Once a motor's stator slot is full of wire, something must close its mouth, or wires will work out and touch the rotor.
- Radii are from the stator's axis. The mouth is 3 mm wide; the tooth tips beside it end at radius 43 mm, and the wires begin at 44 mm.
- The slot's film lining leaves 5.45 mm between its faces at radius 43.2 mm and 5.67 mm at 44 mm.
- The core is 130 mm long and the lining stands 4 mm out at each end.
- It is pushed in from one end, past stamped edges, and varnished in place.
- It must neither conduct nor carry magnetic flux, at up to 120 °C.
- Yearly need: 72,000.

There is 1 mm of height between tooth tips and wires, and the piece must be stiff enough to push through the whole slot. Glass-epoxy laminate, G10, is stiff at 0.8 mm, insulates, isn't magnetic and bears the heat. The remaining 0.2 mm lets it slide clear of the stamped tips, and varnish fills it afterwards.

It is 5.4 mm wide, 0.05 less than the lining leaves at the narrow side. Over a 3 mm mouth it laps each tooth by 1.2 mm, so it can't drop through. At 138 mm it ends flush with the lining and covers the wires until they are clear of the core.

A plain rectangular section needs no tool: laminate strip is bought to width and thickness and only cut to length.

CAD program (CadQuery, mm):

```python
"""Slot wedge."""

import cadquery as cq

CORE_L = 130
SLOT_FROM = 43
SLOT_NARROW = 6
LINER_T, LINER_CUFF, WEDGE_T = 0.3, 4, 0.8
WEDGE_FROM = SLOT_FROM + 0.2                                      # the wedge slides in clear of the stamped tooth tips, and the varnish fills the play


wedge = (
    cq.Workplane("YZ")
    .center(WEDGE_FROM + WEDGE_T / 2, 0)
    .rect(WEDGE_T, SLOT_NARROW - 2 * LINER_T)
    .extrude(CORE_L + 2 * LINER_CUFF)
)

result = wedge
```
